This body holds the thrust bearings of a press screw and measures the thrust: ±10 kN, 11 kN peak. Datum: its underside, on the axis; angles from the cable exit.

- Below: a ground flange, relieved inside 50 across. Above: a tube, 100 outside, 76.5 bore. Six M6 on an 88 circle, at 30° and every 60°, clamp all three. 4 mm pins on that circle: at 120° entering 5 mm from below, at 240° right through.
- Bearings: 47 across, from 4 to 34 mm up. A ring on six M4 on a 54 circle clamps them from above and must touch only them.
- A 32 mm locknut hangs below the bearings.
- Signal: at least 1 mV/V at 10 kN from four gauges, 4.8 x 2.4, factor 2.1. Board 21 x 10. Cable 5 mm, gland M12 x 1.5.

A crash in push must not bend it permanently. Dry hall, some grease. 300 a year.

One piece has to be seat, spring and housing, because a joint inside the measuring path would slip and spoil the zero. I turn it from 42CrMo4, mill the pockets, harden it to 42 HRC and grind the seats.

A rim 17 high is clamped between tube and flange. The hub, 61 outside and 47 in the bore, holds the bearings and ends at 32, so they stand 2 mm proud for the clamp ring. Between them lies a web 2 mm thick with 1 mm root radii. I estimate 235 MPa at its roots and about 565 microstrain under the gauges, which gives 1.19 mV/V (2.1 x 565 x 10⁻⁶).

The hub's underside is ground 0.04 mm back. The web gives 0.015 mm at 10 kN, so in a push of about 27 kN (10 x 0.04/0.015) it lands on the flange, before the web takes a set: the roots then bear about 630 MPa, and this steel at 42 HRC yields above 1000. Nothing stops it in pull.

Gauges lie in the lower groove and the board in a 9 mm deep pocket beside it. A 0.5 mm step round both seats a sealing foil.

The model, in OpenSCAD:

```openscad
// Force transducer body. The rim is clamped between tube and foot flange; the hub carries the bearings; the web between them measures. The gauges' places stay bare.

$fn = 96;
FN_ROUND = 180; // for the large turned faces
eps = 0.01;

EDGE = 0.5; // lead-in chamfer
SLIP = 0.04; // off a pilot's diameter
CLEAR_6 = 6.6; // clearance hole
PITCH_4 = 0.7;
SIX = [for (k = [0:5]) 60 * k];
SIX_BETWEEN = [for (a = SIX) a + 30];
PIN_D = 4;
PIN_L = 10;
PIN_ROOM = 1;
PIN_DEPTH = PIN_L / 2 + PIN_ROOM;
GLAND_SIDE = 60; // how far the body is turned in the press; in this model the cable gland is at 0
DECK = 50; // height of the flange's underside in the press; this model has its own underside at z = 0
FOOT_T = 10;
TUBE_D = 100;
TUBE_CIRCLE = 88;
TUBE_BORE = 76.5;
FOOT_PIN_SIDE = 180;
RIM_PIN_SIDE = 300;
RIM_H = 17;
RIM_Z = DECK + FOOT_T;
// at 10 kN the web gives 0.015 and its roots bear 235 MPa
HUB_D = 61;
RIM_BORE = 73;
WEB_Z = 13;
WEB_T = 2;
WEB_R = 1;
STOP_GAP = 0.04;
RIM_PILOT_H = 3;
LEDGE_Z = 4;
HUB_LEDGE_D = 41.5;
HUB_CIRCLE = 54;
HUB_THREAD = 10;
GAUGE_GROOVE = [75, 59]; // outside, inside
// for the bridge board
POCKET_SIDE = 60;
POCKET_R0 = 31.5;
POCKET_R1 = 44.5;
POCKET_W = 25;
POCKET_H = 9;
POCKET_CORNER = 3;
FOIL_SEAT = 0.5;
FOIL_LAP = 2;
GLAND_D = 12;
GLAND_PITCH = 1.5;
GLAND_SEAT = 48.8;
GLAND_THREAD = 7;
CABLE_D = 5;
BEARING_D = 47;
BEARING_T = 15;
BEARING_Z = RIM_Z + LEDGE_Z;
SHOULDER_Z = BEARING_Z + 2 * BEARING_T;
RING_RECESS = 1.5;
RING_GAP = 0.5;
RING_Z = SHOULDER_Z - RING_RECESS;
HUB_TOP = RING_Z - RING_GAP - RIM_Z;

// Corners as [diameter, z, chamfer]: up the outside, then down the inside
RIM_OUTSIDE = [
    [TUBE_D, 0, EDGE],
    [TUBE_D, RIM_H, EDGE],
    [TUBE_BORE - SLIP, RIM_H],
    [TUBE_BORE - SLIP, RIM_H + RIM_PILOT_H, EDGE],
    [HUB_D, RIM_H + RIM_PILOT_H],
    [HUB_D, HUB_TOP, EDGE]
];
RIM_INSIDE = [
    [BEARING_D, HUB_TOP, EDGE],
    [BEARING_D, LEDGE_Z],
    [HUB_LEDGE_D, LEDGE_Z],
    [HUB_LEDGE_D, 0, EDGE]
];

// The closed outline [radius, z] through these corners, with their chamfers.
function broken(corners) =
    let (points = [for (c = corners) [c[0] / 2, c[1]]], n = len(points))
    [for (k = [0:n - 1])
        each (len(corners[k]) == 2
            ? [points[k]]
            : [for (q = [points[(k + n - 1) % n], points[(k + 1) % n]])
                points[k] + (q - points[k]) * corners[k][2] / norm(q - points[k])])];

module on_circle(d, angles) {
    for (a = angles)
        rotate([0, 0, a]) translate([d / 2, 0, 0]) children();
}

module rounded_rectangle(size, radius) {
    offset(r = radius) offset(delta = -radius) square(size, center = true);
}

// A blind tapped hole from z = 0 down: the thread, the tap drill below it and the drill's point.
module tapped(d, thread, pitch) {
    core = d - pitch;
    depth = thread + 2 * pitch;
    rotate_extrude()
        polygon([
            [0, -depth - 0.18 * core],
            [core / 2, -depth],
            [core / 2, -thread],
            [d / 2, -thread],
            [d / 2, eps],
            [0, eps]
        ]);
}

// The section of a groove that opens from its floor upward (way 1) or downward (-1).
module ring_groove(outside, inside, floor_z, way, radius) {
    translate([(outside + inside) / 4, floor_z + way * RIM_H / 2])
        rounded_rectangle([(outside - inside) / 2, RIM_H], radius, $fn = 32);
}

module body_section() {
    difference() {
        polygon(broken(concat(RIM_OUTSIDE, RIM_INSIDE)));
        ring_groove(GAUGE_GROOVE[0], GAUGE_GROOVE[1], WEB_Z, -1, WEB_R);
        ring_groove(RIM_BORE, HUB_D, WEB_Z + WEB_T, 1, WEB_R);
        // foil seat around the gauge groove
        translate([GAUGE_GROOVE[1] / 2 - FOIL_LAP, -eps])
            square([(GAUGE_GROOVE[0] - GAUGE_GROOVE[1]) / 2 + 2 * FOIL_LAP, FOIL_SEAT + eps]);
        translate([0, -eps]) square([HUB_D / 2, STOP_GAP + eps]);
    }
}

// The board pocket from the underside up, made larger all round.
module board_pocket(more, height) {
    rotate([0, 0, POCKET_SIDE])
        translate([(POCKET_R0 + POCKET_R1) / 2, 0, -eps])
            linear_extrude(height + eps)
                rounded_rectangle([POCKET_R1 - POCKET_R0 + 2 * more, POCKET_W + 2 * more], POCKET_CORNER + more);
}

difference() {
    rotate_extrude($fn = FN_ROUND) body_section();

    board_pocket(0, POCKET_H);
    board_pocket(FOIL_LAP, FOIL_SEAT);

    on_circle(TUBE_CIRCLE, SIX_BETWEEN)
        translate([0, 0, -eps]) cylinder(d = CLEAR_6, h = RIM_H + 2 * eps);
    on_circle(TUBE_CIRCLE, [RIM_PIN_SIDE - GLAND_SIDE])
        translate([0, 0, -eps]) cylinder(d = PIN_D, h = RIM_H + 2 * eps);
    on_circle(TUBE_CIRCLE, [FOOT_PIN_SIDE - GLAND_SIDE])
        translate([0, 0, -eps]) cylinder(d = PIN_D, h = PIN_DEPTH + eps);
    on_circle(HUB_CIRCLE, SIX)
        translate([0, 0, HUB_TOP]) tapped(4, HUB_THREAD, PITCH_4);

    // cable gland: its flat seat, thread and cable hole
    translate([GLAND_SEAT, 0, RIM_H / 2]) rotate([0, 90, 0]) {
        translate([-RIM_H, -TUBE_D / 2, 0]) cube([2 * RIM_H, TUBE_D, TUBE_D]);
        tapped(GLAND_D, GLAND_THREAD, GLAND_PITCH);
        cable_l = GLAND_SEAT - GAUGE_GROOVE[0] / 2 + 1;
        translate([0, 0, -cable_l]) cylinder(d = CABLE_D + 1, h = cable_l + eps);
    }
}
```
